A fixed tube inside a robot's wrist, which leads one 4 mm tool line past spinning shafts to a second tube at right angles.

- Datum: the point where the two tubes' axes cross; plus is toward the line's entry.
- Entry: a 14.8 mm hole in a cover, whose outer face there is at +65.2 mm.
- Second tube: 13.98 mm outside, 11.5 mm bore, with an 11 mm hole in its side at the datum, toward the entry, that lets the line in. It passes right through this part at the datum and is itself screwed to the housing.
- Housing: a wall from −19 to −24 mm with a reamed 10 mm hole on the axis.
- Screw heads on that wall reach to −14 mm and leave 17.5 mm free between them.
- Mitre gears leave a room 24 mm across, to ±13 mm.
- From +14 mm a shaft of 16 mm bore spins round the part at 5,000 rpm; its 14 mm lip seal runs at +57 to +61 mm.
- Once that shaft is off, it must come out toward the entry by hand. Grease outside; 400 a year.

The guide has to stand still with a spinning shaft 1 mm away, so it is located at two places. A 9.98 mm stem slides into the housing's reamed hole, and the second tube passes through a reamed 14 mm hole in the head. That tube also stops it turning and coming out, so the guide needs no screw of its own.

The head is 22 mm across and 24 mm long, which fits between the gears and leaves 4 mm beside the cross hole. Behind it the part narrows to 14 mm, to pass between the screw heads.

The line's bore is 11 mm, drilled from the entry to the crossing only; the tube wall is 1.5 mm. The tube ends at +65 mm, within the cover's hole.

The seal's lip rubs at π × 0.014 m × 83 /s = 3.7 m/s. C45 suits that, because its end can be hardened and ground as a track while the rest stays soft for reaming. The piece is turned, drilled and cross reamed, then tumbled, which rounds the edges that the line passes. The track is hardened and ground after that, because tumbling would mark it.

The shaft's seal slides on over the tube's end. A 0.5 mm break, as on the other corners, would start at 13 mm across, but a 14 mm seal needs a lead-in from 12 mm, or its lip can fold or be cut. So the last 2.5 mm of the tube taper from 14 to 12 mm. That leaves 0.5 mm of wall at the mouth, and stays more than 1 mm clear of the seal's place. The edge between taper and track is polished after grinding, so that no burr meets the lip.

The model, in OpenSCAD:

```openscad
// Cross guide.

$fn = 96;

LEAD_IN = 0.5;
FINE_PLAY = 0.02;
SECTION_HALF_WIDTH = 67;
J5_SEAT_Y = 48;
WRIST_WALL_Y = 19;
GUIDE_D = 14;
CROSS_BORE = 11;
GUIDE_HEAD = [22, 24];  // diameter, length
GUIDE_STEM = 10;
SEAL_LEAD = [12, 2.5];  // the taper that opens the seal's lip: diameter at the tube's end, length

J5_FLANGE = 4;  // thickness
J5_OUTPUT = 28;  // z of its face, from the back of the flange

J5_FACE_Y = J5_SEAT_Y + J5_FLANGE - J5_OUTPUT;
GUIDE_SHAFT = GUIDE_D - FINE_PLAY;
HEAD_HALF = GUIDE_HEAD[1] / 2;
STEM_END = 0.5 - J5_FACE_Y;
NECK_END = 0.05 - WRIST_WALL_Y;
CROSS_END = SECTION_HALF_WIDTH - 2;
CROSS_WAY_END = 2;  // z of the bore's floor, inside the reamed hole

eps = 0.1;

// The turned outside, with its proud corners broken.
module cross_guide() {
    stem = (GUIDE_STEM - FINE_PLAY) / 2;
    neck = GUIDE_D / 2;
    head = GUIDE_HEAD[0] / 2;

    rotate_extrude()
        polygon([
            [0, STEM_END],
            [stem - LEAD_IN, STEM_END],
            [stem, STEM_END + LEAD_IN],
            [stem, NECK_END],
            [neck - LEAD_IN, NECK_END],
            [neck, NECK_END + LEAD_IN],
            [neck, -HEAD_HALF],
            [head - LEAD_IN, -HEAD_HALF],
            [head, -HEAD_HALF + LEAD_IN],
            [head, HEAD_HALF - LEAD_IN],
            [head - LEAD_IN, HEAD_HALF],
            [GUIDE_SHAFT / 2, HEAD_HALF],
            [GUIDE_SHAFT / 2, CROSS_END - SEAL_LEAD[1]],
            [SEAL_LEAD[0] / 2, CROSS_END],
            [0, CROSS_END]
        ]);
}

// The bore down the tube, into the reamed hole.
module cross_way() {
    translate([0, 0, CROSS_WAY_END])
        cylinder(d = CROSS_BORE, h = CROSS_END - CROSS_WAY_END + eps);
}

// The reamed hole through the head, along x.
module guide_hole() {
    rotate([0, 90, 0])
        cylinder(d = GUIDE_D, h = GUIDE_HEAD[0] + 2 * eps, center = true);
}

difference() {
    cross_guide();
    cross_way();
    guide_hole();
}
```
